- The wheel at the tip of a robot's climbing flipper, where the belt turns back.
- Belt: 762 mm round at its pitch line, from a 36-tooth pulley of 12.7 mm pitch, 218 mm away. It rides here on the tips of its 2.3 mm teeth.
- Datum: the belt's inboard edge; z outboard, belt to 50.8.
- The belt's V rib, 5 mm high and 6 to 3 mm wide, is centred at z 19.9.
- Two bearings 15 × 24 × 5 mm start at z 11.4 and 26.4; a 24 mm lip seal, 3 mm thick, ends at 34.9.
- A cap, 45 mm across and 4 mm thick, closes the inboard end from z −0.1 to 3.9, with six M3 screws on 35 mm.
- A standing support ends at z −1.6. Outboard, a standing flange and its tension screw begin at 35.4.
- Load: 300 N of belt pull plus 245 N, at 580 rpm, in mud. 40 a year.

Belt length and axle distance settle the diameter: 50 mm. The belt isn't driven here, so the face is smooth but for the V channel. I turn the wheel from acetal rod, which needs no coating against mud and slides well on the belt's teeth.

Its width is what the room allows. The body is 34.5 mm long and ends 0.5 mm from the standing flange. On the inboard side the cap sinks 3.5 mm into a recess, so it takes almost no width from the belt's support.

Two bearing seats, bored 0.09 mm under size for a firm press in plastic, are parted by a 10 mm rib that both bearings stop against. The outboard seat runs on to hold the lip seal. The cap's threads lie between the bearing seat and the V channel. They are 9 mm deep, three times their diameter, because plastic holds a screw less well than metal.

The part in FreeCAD (millimetres):

```python
"""Tip idler, outboard end up. Its inboard end is at z 0 here, which is z 0.4 in the brief.
Names that end in _X are distances from the robot's middle plane, 201.6 inboard of the brief's datum."""

import math

import FreeCAD as App
import Part
from FreeCAD import Vector

SOFT_PRESS = 0.09
LEAD_IN = 0.4
PITCH = {2.5: 0.45, 3: 0.5, 4: 0.7, 6: 1}
TOOTH_H = 2.3
TIP_R = 25
FLIPPER_RIB_X = 221.5
RIB_ROOT, RIB_TIP, RIB_H, RIB_PLAY = 6, 3, 5, 0.5
TIP_BEARING = (15, 24, 5)
TIP_X = 205.5
TIP_END_X = 236.5
TIP_BEARINGS_X = (213, 228)
TIP_CAP_D = 45
TIP_CAP_PCD = 35
TIP_CAP_THREAD = 9
TIP_CAP_SEAT = 3.5


def circle_of(pcd, count, start=0):
    angles = [math.radians(start + 360 * k / count) for k in range(count)]
    return [Vector(pcd / 2 * math.cos(a), pcd / 2 * math.sin(a), 0) for a in angles]


def tapped(places, size, depth):
    """Tapped holes; a blind one has its pilot three pitches deeper."""
    holes = []
    for place in places:
        holes.append(Part.makeCylinder(size / 2, depth, place))
        holes.append(Part.makeCylinder((size - PITCH[size]) / 2, depth + 3 * PITCH[size], place))
    return holes


def turned(points):
    profile = Part.Face(Part.makePolygon(points + points[:1]))
    return profile.revolve(Vector(0, 0, 0), Vector(0, 0, 1), 360)


def half_section(outside, inside, lead_in=LEAD_IN):
    """Half section of a turned piece, with a lead-in on each outer corner."""
    def stairs(steps):
        z, points = 0, []
        for d, length in steps:
            points += [Vector(d / 2, 0, z), Vector(d / 2, 0, z + length)]
            z += length
        return points
    points = stairs(outside) + stairs(inside)[::-1]
    section = []
    for a, b, c in zip(points[-1:] + points, points, points[1:] + points[:1]):
        before, after = b - a, c - b
        if before.cross(after).y < 0 and min(before.Length, after.Length) > 2.2 * lead_in:
            section += [b - before * (lead_in / before.Length), b + after * (lead_in / after.Length)]
        else:
            section.append(b)
    return section


TIP_CAP_HOLES = circle_of(TIP_CAP_PCD, 6)

seat, rib = TIP_BEARING[1] - SOFT_PRESS, TIP_BEARINGS_X[0] + TIP_BEARING[2]
idler = turned(half_section([(2 * TIP_R, TIP_CAP_SEAT + TIP_END_X - TIP_X)],
                            [(TIP_CAP_D + 0.3, TIP_CAP_SEAT), (seat, rib - TIP_X), (seat - 3, TIP_BEARINGS_X[1] - rib), (seat, TIP_END_X - TIP_BEARINGS_X[1])]))

narrow, wide, depth = RIB_TIP / 2 + RIB_PLAY, RIB_ROOT / 2 + RIB_PLAY, RIB_H + RIB_PLAY
r, z = TIP_R + TOOTH_H, TIP_CAP_SEAT + FLIPPER_RIB_X - TIP_X
groove = turned([Vector(r - depth, 0, z - narrow), Vector(r, 0, z - wide),
                 Vector(r, 0, z + wide), Vector(r - depth, 0, z + narrow)])
idler = idler.cut(groove)

for hole in tapped([p + Vector(0, 0, TIP_CAP_SEAT) for p in TIP_CAP_HOLES], 3, TIP_CAP_THREAD):
    idler = idler.cut(hole)

result = idler
Part.show(result)
```
